- Job: hold two conduits beside a robot forearm, on the way to its wrist.
- Datum: midway between two M8 threads in the forearm, at x = ±16 and 16 mm deep; y points away from the forearm.
- First conduit: fixed, at (58, 32), in a split rubber grip 44 mm outside.
- Second conduit: at (117, 38). It carries an optical fibre and must lean and swivel, so it runs in a bought ball joint. The joint's socket is 60 mm outside and snaps in between a collar and a barb 19.15 mm apart.
- Both conduits cross the x–y plane and may pull across it with 100 N each.
- Yearly need: 20.

The socket's snap settles the thickness: 19.05 mm fits between collar and barb with 0.1 mm of play. Rolled plate can be off by several tenths, and would then jam or rattle there. So I take 22.2 mm plate of 6061-T6 and mill both faces, to 19.05 ± 0.05 mm, which keeps the play between 0.05 and 0.15 mm. I cut the shape from it, leave the holes 2 mm small all round, and bore them to 44 and 60 mm.

Both rings stand to one side of the screws, so the piece is a cantilever. The foot is 16 mm high and runs on under the first ring, where 10 mm remain below the bore. Each ring has an 8 mm rim, and 7 mm of metal parts the two bores. The first ring starts at x = 28, so the nearer screw head at 16 stays free.

The pull twists the clamp about its screws. At the nearer hole, 100 N at 101 mm and 100 N at 42 mm make 14.3 N m. With the 9 mm hole taken out, that section sees about 17 MPa.

The model, in build123d:

```python
"""Forearm clamp. The plate lies from z = 0 up; the brief's datum is at the middle of its thickness, z = CLAMP_T / 2."""

import math
from collections import namedtuple
from build123d import *

CUT = Mode.SUBTRACT
X, Y, Z = Vector(1, 0, 0), Vector(0, 1, 0), Vector(0, 0, 1)


def polar(r, angle):
    return r * math.cos(math.radians(angle)), r * math.sin(math.radians(angle))


def facing(way, x=0, y=0, z=0):
    """A frame at a point, with its z along way; its x is the piece's y if it looks along x, else the piece's x."""
    return Plane((x, y, z), x_dir=Y if abs(Vector(way).X) > 0.9 else X, z_dir=way).location


HERE = Location()


def outline(points, smooth=()):
    """A face in XY. A point (x, y, r) is a rounded corner; smooth lists (first, last) runs of points that lie on a spline."""
    spots = [Vector(p[0], p[1]) for p in points]
    edges, k, runs = [], 0, dict(smooth)
    while k < len(spots):
        last = runs.get(k, k + 1)
        edges.append(Edge.make_spline(spots[k:last + 1]) if k in runs else Edge.make_line(spots[k], spots[last % len(spots)]))
        k = last
    face = Face(Wire(edges))
    for p in points:
        if len(p) > 2:
            face = face.fillet_2d(p[2], [min(face.vertices(), key=lambda v: math.dist((v.X, v.Y), p[:2]))])
    return face


def hull(*circles):
    """The taut outline round circles (x, y, r) that are listed anticlockwise."""
    ways = []
    for (ax, ay, ar), (bx, by, br) in zip(circles, circles[1:] + circles[:1]):
        ways.append(math.degrees(math.atan2(by - ay, bx - ax) - math.acos((ar - br) / math.dist((ax, ay), (bx, by)))))
    rim = lambda c, angle: Vector(c[0], c[1]) + Vector(*polar(c[2], angle))
    edges = []
    for k, c in enumerate(circles):
        turn = (ways[k] - ways[k - 1]) % 360
        edges += [Edge.make_three_point_arc(*(rim(c, ways[k - 1] + turn * f) for f in (0, 0.5, 1))),
                  Edge.make_line(rim(c, ways[k]), rim(circles[(k + 1) % len(circles)], ways[k]))]
    return Face(Wire(edges))


def prism(section, z0, z1, at=HERE):
    face = section if isinstance(section, Face) else outline(section)
    return Solid.extrude(face.moved(Pos(0, 0, z0)), Z * (z1 - z0)).moved(at)


def drum(d, z0, z1, at=HERE):
    return Solid.make_cylinder(d / 2, abs(z1 - z0)).moved(at * Pos(0, 0, min(z0, z1)))


def spun(profile, at=HERE, angle=360):
    """Revolves points (radius, z) about z."""
    face = profile if isinstance(profile, Face) else outline(profile)
    return Solid.revolve(face.moved(Rot(90, 0, 0)), angle, Axis.Z).moved(at)


def block(x0, x1, y0, y1, z0, z1, r=0, at=HERE):
    """A box whose upright edges have the radius r."""
    return prism([(x, y, r) if r else (x, y) for x, y in ((x0, y0), (x1, y0), (x1, y1), (x0, y1))], z0, z1, at)


Seat = namedtuple("Seat", "at d high cored fit", defaults=(0, 0))   # a round face or bore, cut from high down to the origin; cored: the hole that is there already; fit: the height of a fit's mouth
Spigot = namedtuple("Spigot", "at d high outer")                        # the same between a spigot of d, which stays, and outer
Flat = namedtuple("Flat", "at length width high cutter", defaults=(0,))   # a face that is milled right across, along x; cutter: a slim end mill that stays inside it
Spot = namedtuple("Spot", "at d high")                                  # a spot face, from a flat drill
Backface = namedtuple("Backface", "at d high edge")                     # a ring that looks away from the tool, between d and the bore or rim (edge) that a disc cutter comes past
Keyway = namedtuple("Keyway", "at length width high")                   # a slot with round ends, along x
Hole = namedtuple("Hole", "at d deep kind head sunk fine", defaults=("drill", 0, 0, False))   # from the origin down: drill, ream or tap, each also "through"; head, sunk: a counterbore; fine: a port's thread
PITCH = {3: 0.5, 4: 0.7, 5: 0.8, 6: 1, 8: 1.25, 10: 1.5, 12: 1.75, 20: 2.5}
PORT_PITCH = {10: 1, 12: 1.5, 16: 1.5}      # DIN 3852 ports, for screw plugs and hose fittings
CLEAR = {3: 3.4, 4: 4.5, 5: 5.5, 6: 6.6, 8: 9, 10: 11, 12: 13.5, 16: 17.5, 20: 22}
COUNTERBORE = {4: 8, 5: 10, 6: 11, 8: 15, 10: 18, 12: 20}
POINT = 0.3             # height of a 118 degree drill point, in diameters
LEAD_IN = 0.6           # chamfer at the mouth of a seat


def pitch_of(hole):
    return (PORT_PITCH if hole.fine else PITCH)[hole.d]


def passing(at, spots, m, thick, sunk=0):
    return [Hole(at * Pos(*s), CLEAR[m], thick, "drill through", COUNTERBORE[m] if sunk else 0, sunk) for s in spots]


def drill_depth(hole):
    """How far the drill's full diameter goes."""
    return hole.deep + (1 if "through" in hole.kind else 2.5 * pitch_of(hole) if hole.kind == "tap" else 0.6 if hole.kind == "ream" else 0.1 if hole.kind == "ream to the floor" else 0)


def drill_size(hole):
    return round(hole.d - pitch_of(hole) + 1e-6, 1) if "tap" in hole.kind else round(hole.d - 0.2, 1) if "ream" in hole.kind and hole.d <= 13 else hole.d - 0.5 if "ream" in hole.kind else hole.d


def removed(cut):
    """What a machining feature takes away."""
    if isinstance(cut, Seat):
        r = cut.d / 2
        mouth = [(r, cut.fit - LEAD_IN), (r + LEAD_IN + cut.high - cut.fit, cut.high)] if cut.fit else [(r, cut.high)]
        return spun([(0, 0), (r, 0), *mouth, (0, cut.high)], cut.at)
    if isinstance(cut, Spigot):
        return spun([(cut.d / 2, 0), (cut.outer / 2, 0), (cut.outer / 2, cut.high), (cut.d / 2, cut.high)], cut.at)
    if isinstance(cut, Spot):
        return drum(cut.d, 0, cut.high, cut.at)
    if isinstance(cut, Backface):
        small, large = sorted((cut.d / 2, cut.edge / 2 - math.copysign(1, cut.d - cut.edge)))
        return spun([(small, -cut.high), (large, -cut.high), (large, 0), (small, 0)], cut.at)
    if isinstance(cut, Flat):
        return block(-cut.length / 2, cut.length / 2, -cut.width / 2, cut.width / 2, 0, cut.high, cut.cutter / 2, cut.at)
    if isinstance(cut, Keyway):
        reach = (cut.length - cut.width) / 2
        return prism(hull((reach, 0, cut.width / 2), (-reach, 0, cut.width / 2)), 0, cut.high, cut.at)
    r, top, core, floor = cut.d / 2, 0.5, drill_size(cut) / 2, drill_depth(cut)
    mouth = [(0, top), (cut.head / 2, top), (cut.head / 2, -cut.sunk), (r, -cut.sunk)] if cut.head else [(0, top), (r, top)]
    if "through" in cut.kind:
        return spun([*mouth, (r, -floor), (0, -floor)], cut.at)
    under = [(core, -cut.deep), (core, -floor)] if floor > cut.deep else []
    return spun([*mouth, (r, -cut.deep), *under, (0, -floor - 2 * POINT * core)], cut.at)


def machine(cuts):
    """Takes the features out of the part that is being built: faces and seats first, then holes."""
    for cut in cuts:
        if not isinstance(cut, Hole):
            add(removed(cut), mode=CUT)
    if holes := [removed(cut) for cut in cuts if isinstance(cut, Hole)]:
        add(holes, mode=CUT)


def bearing_seat(at, d, deep, cored=0):
    """An H7 bore with a lead-in, deep under the face at the frame's origin."""
    return Seat(at * Pos(0, 0, -deep), d, deep + 0.5, cored, deep)


CONDUIT_D = 40
CLAMP_T, RING_STOCK = 19.05, 2              # the rings are cut this much small all round, and bored
GRIP_D = CONDUIT_D + 4
BALL_SOCKET_D = 60
FOREARM_CLAMP_RINGS = [(58, 32, GRIP_D), (117, 38, BALL_SOCKET_D)]
CLAMP_FOOT = 16
RING_BOLTS = [(-16, 0), (16, 0)]


def clamp_outline(rings, bolts):
    """A foot, and a web that runs from it through the rings."""
    root = (rings[0][0], CLAMP_FOOT / 2)
    with BuildSketch() as clamp:
        add(outline([(x, y) for y, ends in ((0, 1), (CLAMP_FOOT, -1)) for x in (bolts[0][0] - 11, max(bolts[1][0] + 11, root[0] + 20))[::ends]]))
        add(outline([(root[0] - 20, root[1]), (root[0] + 20, root[1]), (root[0] + 20, rings[0][1]), (root[0] - 20, rings[0][1])]))
        add(hull(*((x, y, 16) for x, y, _ in rings)))
        for rim, mode in ((8, Mode.ADD), (-RING_STOCK, CUT)):
            for x, y, bore in rings:
                with Locations((x, y)):
                    Circle(bore / 2 + rim, mode=mode)
    return clamp.sketch.face()


def clamp_cuts(rings, bolts):
    bores = [bearing_seat(Pos(x, y, CLAMP_T), bore, CLAMP_T + 0.5, bore - 2 * RING_STOCK) for x, y, bore in rings]
    return bores + passing(facing(Y, 0, CLAMP_FOOT, CLAMP_T / 2), bolts, 8, CLAMP_FOOT)


rings = FOREARM_CLAMP_RINGS
bolts = RING_BOLTS

with BuildPart() as clamp:
    extrude(clamp_outline(rings, bolts), amount=CLAMP_T, dir=Z)
    machine(clamp_cuts(rings, bolts))

result = clamp.part
```
